Closes the right end of an electronics box behind a cross bar, and gives the front panel something to be screwed to.
- Datum: the panel's rear face (depth 0), the box's underside (height 0), and the box's outer right side.
- Box skin: 1.2 aluminium sheet, 135 deep and 189 high. Its lower rear corner has a radius of 28. The rear wall slopes forward from a height of 163 to the top at a depth of 118; the bends at both ends of the slope have a radius of 12.
- Cross bar: depth 0 to 20, from height 139 up. It runs on past the box.
- Rod holder on the bar: crosses this end at depth 20 to 32, height 152 to 176.
- Panel: two 2.9 tapping screws from the front, 13 in from the side, at heights 29 and 123.
- A 4 mm cable leaves at depth 14, height 99, in a grommet for a 12 hole.
- Light loads only. 100 a year.

One folded blank does both jobs: a side wall, and a 22 mm flange turned in along the front for the panel's screws. I use the box's own material, 5052 sheet of 1.2 mm, since it folds well and welds to the skin. Laser and brake need no tools of their own at 100 a year.

The wall's edge follows the middle of the skin's thickness, so the two sheets meet at a corner that can be welded from outside. At the front the cheek stops 0.5 mm under the cross bar. A notch 26 mm high lets the 24 mm rod holder through, with 1 mm above and below and 7 mm behind it.

The flange has two 2.3 mm pilot holes, in which the tapping screws cut their own thread. The cable's hole is 12 mm, as its grommet asks.

The part in CadQuery (millimetres):

```python
"""Right box cheek.

x points to the rear, y to the right and z up. The origin is the whole product's: the panel's rear face is at x = -40,
the box's underside at z = 382, and its outer right side at y = 208.
"""

import cadquery as cq

UPRIGHT_D = 40
BAR_Z = (546, 1368)
BAR_H = 50
BAR_T = 20
BAR_REAR = -UPRIGHT_D / 2
BAR_FRONT = BAR_REAR - BAR_T
HOLDER_H = 24
BOX_HALF = 208
BOX_Z = (382, 571)
BOX_REAR = 95
BOX_T = 1.2
BOX_SCREWS = [(195, z) for z in (411, 505)]
CHEEK_CABLE = (-26, 481)
GROMMET_HOLE = 12
BEND_R = 2 + BOX_T / 2  # outside of the bend

low, top, under = BOX_Z[0] + BOX_T / 2, BOX_Z[1] - BOX_T / 2, BAR_Z[0] - BAR_H / 2 - 0.5

# The bent sheet, seen from above
sheet = (
    cq.Workplane("XY", origin=(0, 0, low))
    .moveTo(BAR_FRONT, BOX_HALF - 22)
    .lineTo(BAR_FRONT, BOX_HALF - BEND_R)
    .tangentArcPoint((BAR_FRONT + BEND_R, BOX_HALF), relative=False)
    .lineTo(BOX_REAR, BOX_HALF)
    .lineTo(BOX_REAR, BOX_HALF - BOX_T)
    .lineTo(BAR_FRONT + BEND_R, BOX_HALF - BOX_T)
    .tangentArcPoint((BAR_FRONT + BOX_T, BOX_HALF - BEND_R), relative=False)
    .lineTo(BAR_FRONT + BOX_T, BOX_HALF - 22)
    .close()
    .extrude(top - low)
)

# The cheek's outline, seen from the side
outline = (
    cq.Workplane("XZ")
    .polyline([
        (BAR_FRONT, low + 2),
        (BAR_FRONT + 6, low + 2),
        (BAR_FRONT + 6, low),
        (BOX_REAR, low),
        (BOX_REAR, BOX_Z[1] - 26),
        (BOX_REAR - 17, top),
        (BAR_REAR + 0.5, top),
        (BAR_REAR + 0.5, under),
        (BAR_FRONT, under),
    ])
    .close()
    .extrude(-2 * BOX_HALF)
    .edges("|Y").edges(">X").edges("<Z").fillet(28)
    .edges("|Y").edges(">X").edges(">Z").fillet(12)
    .edges("|Y").edges(">Z").edges(">X").fillet(12)
)

holder = cq.Workplane("XY", origin=(BAR_FRONT, 0, BAR_Z[0])).box(
    -1 - BAR_FRONT, 2 * BOX_HALF, HOLDER_H + 2, centered=(False, True, True)
)
cable_hole = cq.Workplane("XZ").center(*CHEEK_CABLE).circle(GROMMET_HOLE / 2).extrude(-BOX_HALF)
screw_holes = (
    cq.Workplane("YZ", origin=(BAR_FRONT, 0, 0))
    .pushPoints(BOX_SCREWS)
    .circle(2.3 / 2)
    .extrude(BOX_T)
)

result = sheet.intersect(outline).cut(holder).cut(cable_hole).cut(screw_holes)
```
